A belt axis is enclosed by two side covers and a lid. A piece at each end closes the section and carries all three. Datum: the middle of the base plate's top face, at its end.

- The base plate is 90 mm wide and 8 mm thick.
- The side covers are 1.5 mm sheet. Their outer faces are at ±45 mm, and their tops, 34 mm high outside, turn inward to ±26 mm with a 3 mm inside bend radius.
- The lid is 50 mm wide, 3 mm thick and 800 mm long, with its underside at 41 mm.
- Slots between lid and side covers must stay open for a moving carriage.
- The belt comes within 9.2 mm of the end.
- Covers come off for service. They weigh under 1 kg.
- Twenty a year.

The cap fills the inside of the covers, so its outline follows them. It is 87 mm wide up to 32.5 mm, where the side covers turn in, then 44 mm wide up to the lid at 41 mm. Its shoulder corners have a 3.5 mm radius, larger than the covers' 3 mm bend, so the sheet lies flat on its faces.

It is milled from 6061 and anodised. Every cover screw goes into its edges, and those threads set the thickness more than the light covers do. At 8 mm, the M4 threads keep 2 mm of wall at each side, and the belt still clears by 1.2 mm.

- Two M4 threads in the bottom, 25 mm off the middle and 10 mm deep, take screws up through the base plate.
- Two M3 threads in the top hold the lid.
- One M3 thread in each side, 15 mm up, holds a side cover.

So each cover comes off without loosening the cap.

The model, in CadQuery:

```python
"""Module end cap. Its origin is at mid-thickness, 4 mm in from the base plate's end; x runs along the axis and z up."""

import cadquery as cq

UP = (0, 0, 1)
DOWN = (0, 0, -1)
BOTH = (-1, 1)


def grid(us, vs):
    return [(u, v) for u in us for v in vs]


def pair(u):
    return (-u, u)


PITCH = {3: 0.5, 4: 0.7, 5: 0.8, 6: 1, 8: 1.25, 16: 2}
SHEET_T = 1.5
COVER_R = 3
MODULE_W = 90
END_T = 8
END_SCREWS_Y = pair(25)
SIDE_H = 34
SIDE_SCREW_Z = 15
LID_W = 50
LID_Z = 41
LID_SCREWS_Y = pair(10)


def bore(body, d, origin, points, way, depth):
    """Holes into the face that looks along the way."""
    face = cq.Workplane(cq.Plane(origin, (1, 0, 0), way))
    return body.copyWorkplane(face).pushPoints(points).hole(d, depth)


def tapped(body, m, origin, points, way, depth):
    body = bore(body, m, origin, points, way, depth)
    return bore(body, round(m - PITCH[m] + 0.01, 1), origin, points, way, depth + 3 * PITCH[m])


def make_module_end_cap():
    side, shoulder = MODULE_W / 2 - SHEET_T, SIDE_H - SHEET_T
    cap = (
        cq.Workplane("XY")
        .box(END_T, 2 * side, shoulder, centered=(True, True, False))
        .union(cq.Workplane("XY").box(END_T, LID_W - 6, LID_Z, centered=(True, True, False)))
        .edges("|X and (not <Z) and (not >Z)")
        .fillet(COVER_R + 0.5)
    )
    cap = tapped(cap, 4, (0, 0, 0), grid([0], END_SCREWS_Y), DOWN, 10)
    cap = tapped(cap, 3, (0, 0, LID_Z), grid([0], LID_SCREWS_Y), UP, 8)
    for way in BOTH:
        cap = tapped(cap, 3, (0, way * side, SIDE_SCREW_Z), [(0, 0)], (0, way, 0), 8)
    return cap


result = make_module_end_cap()
```
